- Job: carry the clamping force of an M4 screw straight to the back wall of a vacuum plasma chamber, past a stack of insulators and a live bar.
- Stack, measured from the wall's inner face: insulating pad of PTFE from 0 to 8 with a 12 mm hole; aluminium bar from 8 to 14 with a 10.5 mm hole; collar of a PTFE bushing from 14 to 17, 18 across. The bushing's bore is 6.2.
- The bushing must be kept from coming out, but not squeezed. It may warm by 100 K.
- Screw: M4 x 25, head 7 across. The wall's blind thread is 5.2 deep, and the screw should reach 4 into it.
- The bar can be at 1,400 V peak; screw and wall are earthed.
- Surroundings: vacuum, oxygen and argon plasma.
- Four per machine, 800 a year.

If the screw pressed on the PTFE collar, the collar would creep and the screw would go slack. A steel sleeve that stands on the wall takes the force instead. It is turned from 316, which suits the plasma.

The neck is 6 mm outside, for the bushing's 6.2 bore, and 4.2 inside, for the screw. The flange starts at 17.2, which is 0.2 above the collar. So the bushing can't come out, yet has room to grow. The pad is PTFE too, and lifts the bar as it warms. If all of the stack warms by 100 K, pad and collar grow by 11 x 0.00012 x 100 = 0.13 mm and the bar by 6 x 0.000023 x 100 = 0.01, together about 0.15. On a sleeve that the wall keeps cool, 0.05 of the play is then left. A play of 0.1 would do for the collar's own growth of 0.04, but with pad and bar under it the collar would be squeezed by 0.05.

The flange is 12 across. That leaves 3 mm of the collar bare all round, besides the collar's 3 mm of height, between earthed steel and the bar.

The whole length is 21, so that a 25 mm screw reaches 4 into the wall. This makes the flange 3.8 thick. With a flange of 1 mm the screw would reach 6.8 and bottom in its 5.2 of thread.

CAD program (CadQuery, mm):

```python
"""Bus sleeve."""

import cadquery as cq

SLEEVE_D = 6
SLEEVE_BORE = 4.2
SLEEVE_PLAY = 0.2  # pad, bar and collar grow by 0.15 when they warm by 100 K
BUS_T = 6
BUS_PAD_T = 8
BUSHING_COLLAR_T = 3
BUS_SLEEVE = (BUS_PAD_T + BUS_T + BUSHING_COLLAR_T, 21, 12)


def sleeve(stack, length, flange):
    """Stands on metal at z = 0 and takes its screw's load; its flange only keeps the PTFE in place."""
    under = stack + SLEEVE_PLAY
    return (
        cq.Workplane("XY")
        .circle(SLEEVE_D / 2)
        .extrude(under)
        .faces(">Z")
        .workplane()
        .circle(flange / 2)
        .extrude(length - under)
        .faces(">Z")
        .workplane()
        .hole(SLEEVE_BORE)
    )


result = sleeve(*BUS_SLEEVE)
```
